- A floor robot's battery pack lies in a pocket that is closed from below by a screwed door. This part keeps the pack from rattling.
- Datum: the door's inner face. The pocket's roof is 38.8 mm above it; the pocket measures 39.4 x 70 mm.
- Pack: 37.4 mm high, 37.4 mm wide, 68 mm long, 195 g, in shrink wrap; its long edges are rounded to 9 mm.
- The pack's weight rests on the door side when the robot runs.
- The owner opens the door to change the pack, so the part must not get lost.
- Indoors, warm during charging.
- 50,000 needed a year.

Between door and pack there is 38.8 − 37.4 = 1.4 mm. Something soft has to fill that gap, take up the pack's tolerance and still push. A 2 mm foam sheet is squeezed by 0.6 mm, or 30%, which presses the pack against the roof.

The pad is 30 x 56 mm. The pack's flat is only 19 mm wide between its rounded edges, and the foam also reaches the start of the rounds, so about 26 mm of its width bears. The weight is then 1.9 N / (26 x 56 mm²) = 1.3 kPa, which soft foam at this squeeze should exceed.

It is cut from sheet on a steel-rule die, with 3 mm corners that do not peel easily. Glued to the door, it comes away with it and stays clear of the pocket's walls.

The model, in CadQuery:

```python
"""Battery pad."""

import cadquery as cq


def make_battery_pad():
    """Presses the pack against the roof of its pocket"""
    return cq.Workplane("XY").rect(30, 56).extrude(2).edges("|Z").fillet(3)


result = make_battery_pad()
```
